- Closes the battery bay under a toy drone, and holds up a 10 g cell whose flat underside lies at z 3.1. A 2 mm foam pad above the cell, squeezed to 1.4 mm, presses it down on the door.
- Datum: middle of the bay at floor level, z up, y to the rear.
- Opening in the shell: 40.5 × 22.3, with a bay 11.1 wide at the front to y −16.35 and one at the rear to y 19.55, which is 9.6 wide as far as y 13.35 and 7.5 wide beyond. The shell's 1 mm floor has its inner face at z 2.85 at the front edge and z 1.3 beside the rear bay, at y 13.35. Above the rear bay there is room to z 6.4.
- A threaded brass insert stands at (0, 15.9), z 6.4 to 9.4. The screw is M1.6 × 6, head 3.2, with 2.5 of thread and a 1.1 waist.
- Toy rules: opens only with a tool, and the screw must not come loose from the door.
- Opened for every charge; also lets in cooling air.
- Nothing may reach below the floor.
- 100,000 a year.

Daily opening and a tool rule pull against each other, so the door does two things: it snaps shut by itself, and one screw locks it. ABS suits the snap and moulds with the fine grille.

At the front a hook 4.4 mm wide reaches about 1 mm over the shell's floor. At the rear the door rises into a U-shaped loop about 1 mm thick. Its outer leg catches 0.4 mm over the floor's edge and carries a tab with a ridge for the fingernail. Pulling the tab toward the cell frees it.

The screw sits in a well in that tab, with its head seated 2.8 mm above the floor. It passes a 1.35 mm hole: wide enough for the 1.1 mm waist, too narrow for the 1.6 mm thread. Loosened, its thread lies in a sleeve above and the screw stays captive.

Two ribs carry the cell at 3.1 mm, clear of the plate, so air from the 0.9 mm slots can pass under it.

CAD program (build123d, mm):

```python
"""Battery door."""

import functools
import math
from build123d import *

WALL, DRAFT, SEAM = 1.0, 1.0, 0.15
DOOR_SCREW_D = 1.6
DOOR_SCREW_HOLE = 1.35
INSERT_Z = 6.4
POD_R, POD_SEAM_Z = 26.9, 9.1
FIELD_Z, FIELD_R, BELLY_R, BELLY_Z = 0.3, 15.4, 16, 1.45
GROOVE_R, GROOVE_Z, GROOVE_OUT = (16, 16.4), 1.85, 17.4  # rings the raised field
DOOR, DOOR_CORNER, TONGUE_W, TONGUE_R = (40.2, 22), 1.2, 10.8, 16.2
LOOP_W, LOOP_GAP, LOOP_TOP, LOOP_LEAN, LOOP_CATCH = 9, 2.2, 6.2, 9, 0.4  # the latch: its outer leg is wider than the tab and catches on the shell's floor
TAB_W, TAB_END, TAB_RIDGE, DOOR_SCREW_Y, DOOR_SEAT_Z, DOOR_WELL = 7.2, 19.4, (1.0, 1.0), 15.9, 2.8, 3.6
HOOK_W, HOOK_L, DOOR_RIB_Y, DOOR_RIB_L = 4.4, 1.2, 5.15, 16
CATCH_Y, CATCH_Z, HOOK_Z = DOOR[1] / 2 + LOOP_GAP + SEAM, FIELD_Z + WALL + 0.1, GROOVE_Z + WALL + SEAM
GRILLE_W = 0.9
GRILLE = [  # slots from end to end; these stand twice, turned about the centre
    (4.3, 1.5, 8, 4), (8.3, 2.4, 9, 2.4), (5.6, 0.6, 9, 0.5), (4.5, -1.4, 9, -1.4), (4.8, -3, 6.3, -4), (8, -3, 9, -3.6), (4.4, 3.8, 4.8, 4),
    (11.2, 4.3, 11.7, 4.3), (11.2, 2.3, 12.2, 2.3), (11.2, 0.4, 12.3, 0.4), (11.2, -1.4, 12.3, -1.4), (11.3, -3.1, 11.9, -3.4),
    (5.3, 6.8, 8.4, 9), (8, 6.3, 9, 7.1), (-6.2, 6.3, -9, 8.3), (-7.4, 9, -7.6, 9.6)]
GRILLE_ENDS = [
    (0.4, -12.8, 0.6, -12.1), (-1.6, -12.7, -0.5, -8.7), (2.4, -12.6, 0.3, -6.2), (-3.5, -12.4, -1.8, -6.3), (4.3, -12, 2.3, -6.3),
    (-4.9, -10.5, -3.8, -6.3), (5.6, -10, 4.5, -7.4), (-2.7, 6.4, -3.6, 9.4), (-0.7, 6.4, -1.6, 9.4), (1.4, 6.4, 2.6, 9.4),
    (3.4, 6.3, 4.6, 9.3), (-4.9, 7.3, -5.6, 9.3), (0.2, 8.6, 0.6, 9.4)]
GRILLE_DOTS = [(2.8, 4), (-3, 4), (-2.9, -3.9), (2.8, -3.9), (9, -6.2), (-9, 6.1), (6.3, 9.5)]
CELL_Z = 3.1
UP = (Align.CENTER, Align.CENTER, Align.MIN)


def tan(angle):
    return math.tan(math.radians(angle))


def level(z):
    return Plane.XY.offset(z)


def post(at, d, z0, z1, draft=DRAFT):
    """A round post or hole, d across at z0, that narrows toward z1."""
    return Solid.make_cone(d / 2, d / 2 - abs(z1 - z0) * tan(draft), abs(z1 - z0), Plane(origin=(*at, z0), z_dir=(0, 0, z1 - z0)))


def pad(at, size, z0, z1, draft=DRAFT, corner=0):
    """A rectangular rib or pocket, of that size at z0, that narrows toward z1."""
    with BuildPart() as block:
        for z, less in ((z0, 0), (z1, abs(z1 - z0) * tan(draft))):
            with BuildSketch(level(z)), Locations(at):
                if corner:
                    RectangleRounded(size[0] - 2 * less, size[1] - 2 * less, corner - less)
                else:
                    Rectangle(size[0] - 2 * less, size[1] - 2 * less)
        loft(ruled=True)
    return block.part


@functools.cache
def belly(inset=0.0, top=POD_SEAM_Z):
    """The lower half of the pod, that far inside the outer face, carried on to the height top."""
    a, b = POD_R - BELLY_R - inset, POD_SEAM_Z - BELLY_Z - inset
    start = -math.degrees(math.acos((GROOVE_OUT + 0.12 * inset - BELLY_R) / a))
    groove = [(FIELD_R - 0.68 * inset, FIELD_Z + inset), (GROOVE_R[0] - 0.68 * inset, GROOVE_Z + inset), (GROOVE_R[1] + 0.16 * inset, GROOVE_Z + inset)]
    with BuildPart() as body:
        with BuildSketch(Plane.XZ):
            with BuildLine():
                rim = Edge.make_ellipse(a, b, Plane((BELLY_R, POD_SEAM_Z, 0)), 360 + start, 360)
                add(rim)
                above = [(POD_R - inset, top)] if top > POD_SEAM_Z else []
                Polyline(rim @ 1, *above, (0, top), (0, FIELD_Z + inset), *groove, rim @ 0)
            make_face()
        revolve(axis=Axis.Z)
    return body.part.rotate(Axis.Z, 115)


def door_plan(grow):
    with BuildSketch(level(-1)) as plan:
        Circle(TONGUE_R + grow)
        Rectangle(TONGUE_W + 2 * grow, TONGUE_R + 1, align=(Align.CENTER, Align.MAX), mode=Mode.INTERSECT)
        RectangleRounded(DOOR[0] + 2 * grow, DOOR[1] + 2 * grow, DOOR_CORNER + grow)
        with Locations((0, (DOOR[1] / 2 + TAB_END) / 2 - 2)):
            RectangleRounded(TAB_W + 2 * grow, TAB_END - DOOR[1] / 2 + 4 + 2 * grow, 1.6 + grow)
        fillet([v for v in plan.vertices() if abs(v.Y + DOOR[1] / 2 + grow) < 0.01 and abs(v.X) < TONGUE_W], 1 - grow)
    return plan.sketch


def loop_leg(z, inset=0.0):
    """The y of the outer leg of the door's latch at that height, that far inside its outer face."""
    return CATCH_Y + LOOP_CATCH - inset - (z - CATCH_Z) * tan(LOOP_LEAN)


def loop_gap():
    top = LOOP_TOP - WALL
    with BuildPart() as gap:
        with BuildSketch(Plane.YZ) as section:
            Polygon((DOOR[1] / 2, 0), (loop_leg(0, WALL), 0), (loop_leg(top, WALL), top), (DOOR[1] / 2 + top * tan(DRAFT), top), align=None)
            fillet(section.vertices().group_by(Axis.Y)[-1], 0.5)
        extrude(amount=LOOP_W / 2 + 0.5, both=True)
    return gap.part


def door_well():
    return post((0, DOOR_SCREW_Y), DOOR_WELL, 0, DOOR_SEAT_Z, 0.6)


@functools.cache
def make_door():
    front = DOOR[1] / 2 - WALL
    with BuildPart() as loop:
        with BuildSketch(Plane.YZ) as section:
            Polygon((front - 0.04, FIELD_Z), (loop_leg(FIELD_Z), FIELD_Z), (loop_leg(LOOP_TOP), LOOP_TOP), (front + 0.06, LOOP_TOP), align=None)
            fillet(section.vertices().group_by(Axis.Y)[-1], 1)
        extrude(amount=LOOP_W, both=True)
        add(pad((0, front), (LOOP_W + 0.1, DOOR[1]), 0, LOOP_TOP, 0.6), mode=Mode.INTERSECT)
        with Locations((0, DOOR[1] / 2, CATCH_Z)):
            Box(2 * LOOP_W, LOOP_W, CATCH_Z, align=(Align.CENTER, Align.MIN, Align.MAX), mode=Mode.SUBTRACT)
            Box(TAB_W, loop_leg(CATCH_Z) - DOOR[1] / 2, CATCH_Z - FIELD_Z, align=(Align.CENTER, Align.MIN, Align.MAX))
    with BuildPart() as inside:
        add(post((0, DOOR_SCREW_Y), DOOR_WELL + 2 * WALL + 0.1, 0, DOOR_SEAT_Z + WALL))
        add(post((0, DOOR_SCREW_Y), DOOR_SCREW_D + 2.5 * WALL, DOOR_SEAT_Z, INSERT_Z))  # a sleeve, in which the loosened screw's thread lies
        add(pad((0, DOOR_SCREW_Y - 2), (2.4 * WALL, 2.6), DOOR_SEAT_Z, LOOP_TOP - 1))
        with BuildSketch(), GridLocations(0, 2 * DOOR_RIB_Y, 1, 2):  # the cell lies on these ribs
            SlotOverall(DOOR_RIB_L, WALL)
        extrude(amount=CELL_Z)
        fillet(inside.edges().filter_by(lambda edge: abs(edge.center().Z - CELL_Z) < 0.01 and edge.center().Y < 2 * DOOR_RIB_Y - WALL), 0.3)
        with BuildSketch():
            Circle(TONGUE_R)
            with Locations((0, -TONGUE_R)):
                Rectangle(HOOK_W, 2.6, mode=Mode.INTERSECT)
        extrude(amount=HOOK_Z + WALL / 2)
        add(belly(), mode=Mode.INTERSECT)
        with Locations((0, -TONGUE_R + 1.3, HOOK_Z)):  # hook over the shell's floor
            Box(HOOK_W, HOOK_L + 1.3, WALL, align=(Align.CENTER, Align.MAX, Align.MIN))
    with BuildPart() as ridge:  # for a fingernail, at the tab's end
        extrude(door_plan(0), amount=1 + GROOVE_Z + WALL / 2)
        with Locations((0, TAB_END, TAB_RIDGE[1])):
            Box(2 * TAB_W, 2 * TAB_RIDGE[0], LOOP_TOP, align=UP, mode=Mode.INTERSECT)
    with BuildPart() as door:
        extrude(door_plan(0), amount=8)
        add(belly(), mode=Mode.INTERSECT)
        add(belly(WALL), mode=Mode.SUBTRACT)
        add([inside.part, loop.part, ridge.part])
        add(loop_gap(), mode=Mode.SUBTRACT)
        add(door_well(), mode=Mode.SUBTRACT)
        with Locations((0, DOOR_SCREW_Y, DOOR_SEAT_Z)):
            Cylinder(DOOR_SCREW_HOLE / 2, WALL, align=UP, mode=Mode.SUBTRACT)
        add(post((0, DOOR_SCREW_Y), DOOR_SCREW_D + 0.3, INSERT_Z, DOOR_SEAT_Z + WALL), mode=Mode.SUBTRACT)
        with BuildSketch():
            for x0, y0, x1, y1 in GRILLE + [tuple(-v for v in slot) for slot in GRILLE] + GRILLE_ENDS:
                SlotCenterPoint(((x0 + x1) / 2, (y0 + y1) / 2), (x1, y1), GRILLE_W)
            with Locations(*GRILLE_DOTS):
                Circle(GRILLE_W / 2)
        extrude(amount=FIELD_Z + WALL + 0.01, mode=Mode.SUBTRACT)
    return door.part


result = make_door()
```
